- Hangs a 3 kg servo motor, shaft up, under the top plate of a hollow column, and lets its belt be tightened.
- Datum: the plate's underside and the swing axis. The motor's axis is 67.5 mm in front.
- Motor face: 80 mm square, pilot 70 mm, four holes for M5 on a 90 mm circle.
- The belt's mid-plane is 13.5 mm below the plate and 28.5 mm above the motor's face. The belt, 15 mm wide, runs rearward. The pulley is 65 mm across its flanges.
- The plate has a 115 mm bore on the swing axis, with M5 threads round it on a 132 mm circle, every 30 degrees from the sideways axis.
- Room in the column: 130 mm wide between corner lugs; the front wall is 51 mm ahead of the motor's axis.
- Belt pull at peak motor torque: 240 N.
- 300 a year.

The two belt distances add up to 42 mm, so that is the mount's height. It is a U-shaped block: a 9 mm floor takes the motor, and two 17 mm walls reach up to the plate. The channel between them is 90 mm wide and open at both ends, so pulley and belt pass freely.

The motor's pilot sits in a 70 mm bore, and its screws go into M5 threads in the floor.

Four M6 screws pass up through the full height of the walls. They stand 107 mm apart, which keeps their washers clear of the 80 mm motor. The rear pair is only 22 mm behind the motor's axis; at 32 mm, like the front pair, it would run into the M5 threads round the plate's bore. The holes are 8.5 mm, so the mount can shift by about 1.2 mm each way to tighten the belt.

At 124 x 90 mm it fits between the lugs. It is milled from aluminium bar in two set-ups and anodised.

CAD program (build123d, mm):

```python
"""Swing motor mount. The origin is on the motor's axis, at the motor's face, 42 mm below the plate; z points up and y to the rear."""

import math
from build123d import *

COLUMN_TOP = 1040
CAP_T = 18
SWING_MOTOR = dict(side=80, length=127, cap=20, flange=8, pcd=90, screw=5, pilot=70, shaft=19, shaft_l=35, key=6)
SWING_MOTOR_Z = 980
MOUNT_W, MOUNT_L, MOUNT_FLOOR, MOUNT_INSIDE = 124, 90, 9, 90
MOUNT_SCREWS = [(s * 53.5, y) for s in (-1, 1) for y in (-32, 22)]
PITCH = {3: 0.5, 4: 0.7, 5: 0.8, 6: 1, 8: 1.25, 10: 1.5, 12: 1.75, 16: 2}
TAP_DRILL = {3: 2.5, 4: 3.3, 5: 4.2, 6: 5, 8: 6.8, 10: 8.5, 12: 10.2, 16: 14}
LEAD_IN = 0.5
X = Vector(1, 0, 0)
Z = Vector(0, 0, 1)
CUT = Mode.SUBTRACT
HANGING = (Align.CENTER, Align.CENTER, Align.MAX)


def spot(point, way=Z, across=None):
    """A place whose z points along way."""
    return Plane(origin=point, x_dir=across, z_dir=way).location


def on_z(points, z, way=1):
    return [spot((x, y, z), Z * way, X) for x, y in points]


def circle_of(pcd, count, start=0):
    turns = [math.radians(start + 360 * k / count) for k in range(count)]
    return [(pcd / 2 * math.cos(t), pcd / 2 * math.sin(t)) for t in turns]


def block(x0, x1, y0, y1, z0, z1, mode=Mode.ADD):
    with Locations(((x0 + x1) / 2, (y0 + y1) / 2, (z0 + z1) / 2)):
        Box(abs(x1 - x0), abs(y1 - y0), abs(z1 - z0), mode=mode)


def drill(places, d, depth):
    with Locations(*places):
        Cylinder(d / 2, depth, align=HANGING, mode=CUT)


def tap(places, size, depth, through=False):
    """A tapped hole; a blind one is drilled two and a half pitches deeper."""
    drill(places, size, depth)
    if not through:
        drill(places, TAP_DRILL[size], depth + 2.5 * PITCH[size])


def lead_in(places, d):
    with Locations(*places):
        Cone(d / 2, d / 2 + LEAD_IN, LEAD_IN, align=HANGING, mode=CUT)


def seat(places, d, depth):
    """A bored or reamed hole with its lead-in."""
    drill(places, d, depth)
    lead_in(places, d)


def motor_holes(motor):
    return circle_of(motor["pcd"], 4, 45)


MOUNT_H = COLUMN_TOP - CAP_T - SWING_MOTOR_Z

with BuildPart() as mount:
    block(-MOUNT_W / 2, MOUNT_W / 2, -MOUNT_L / 2, MOUNT_L / 2, 0, MOUNT_H)
    block(-MOUNT_INSIDE / 2, MOUNT_INSIDE / 2, -MOUNT_L / 2, MOUNT_L / 2, MOUNT_FLOOR, MOUNT_H, CUT)
    seat(on_z([(0, 0)], 0, -1), SWING_MOTOR["pilot"], MOUNT_FLOOR)
    tap(on_z(motor_holes(SWING_MOTOR), 0, -1), 5, MOUNT_FLOOR, through=True)
    drill(on_z(MOUNT_SCREWS, 0, -1), 8.5, MOUNT_H)  # oversize, to tighten the belt

result = mount.part
```
